The face of a serving robot is a dark window with two lit round eyes. Design the window's pane. The datum is the head's centre; -y is the front.

- The head is an ABS shell, spherical inside with a radius of 125.5 mm. Its face opening is 188 mm wide and 134 mm high with rounded corners, centred 5 mm below the datum.
- The pane is fixed from inside and should leave no raised edge for guests to pick at.
- Two eye lenses come from behind. Each has a 21.9 mm nose that passes through the pane and a 42 mm flange that is fixed to its back. Their axes run from the datum, 22 degrees to either side and 3 degrees down.
- The pane must hide circuit boards and wires.
- Wiped with a damp cloth; 300 a year.

The pane lies against a sphere, so it is a piece of one: 125.5 mm outer radius, 2.5 mm thick. It then touches the head's inside all round the opening and can be bonded there, with its cut edge out of sight.

Smoked acrylic hides what lies behind and takes a gloss. A shallow dome forms easily from sheet and releases without added draft, and the tool is cheap enough for 300 a year.

Seen from the front, the pane is 204 × 150 mm, which laps the opening by 8 mm on each side. It is trimmed at a plane 50 mm ahead of the head's centre, which takes off the corners, where a dome of this size would otherwise run far back.

The two eye holes are 22 mm, a close fit on the 21.9 mm noses, and are drilled in a jig along the lenses' axes. Their centres come out 94 mm apart. The flanges bond to the pane's back and cover the holes' edges.

CAD program (build123d, mm):

```python
"""Visor."""

from build123d import *

THIN_WALL = 2.5
HEAD_R = 128
VISOR_W = 188
VISOR_H = 134
VISOR_DROP = 5
VISOR_LAP, VISOR_RIM_Y = 8, -50  # bonded behind the window
EYE_D, EYE_SPLAY, EYE_DIP = 22, 22, 3
UP = (Align.CENTER, Align.CENTER, Align.MIN)
BOTH = (1, -1)


def facing(origin, way):
    """An upright plane that looks along way."""
    return Plane(origin, x_dir=Vector(0, 0, 1).cross(Vector(way)), z_dir=way)


EYE_WAYS = [Vector(0, -1, 0).rotate(Axis.X, EYE_DIP).rotate(Axis.Z, s * EYE_SPLAY) for s in BOTH]
VISOR_R = HEAD_R - THIN_WALL

with BuildPart() as visor:
    Sphere(VISOR_R, rotation=(0, 0, 90))
    Sphere(VISOR_R - THIN_WALL, rotation=(0, 0, 90), mode=Mode.SUBTRACT)
    with Locations(facing((0, VISOR_RIM_Y, -VISOR_DROP), (0, -1, 0))):
        Box(VISOR_W + 2 * VISOR_LAP, VISOR_H + 2 * VISOR_LAP, HEAD_R, align=UP, mode=Mode.INTERSECT)
    with Locations(*(facing(way * VISOR_R, way) for way in EYE_WAYS)):
        Cylinder(EYE_D / 2, 12, mode=Mode.SUBTRACT)

result = visor.part
```
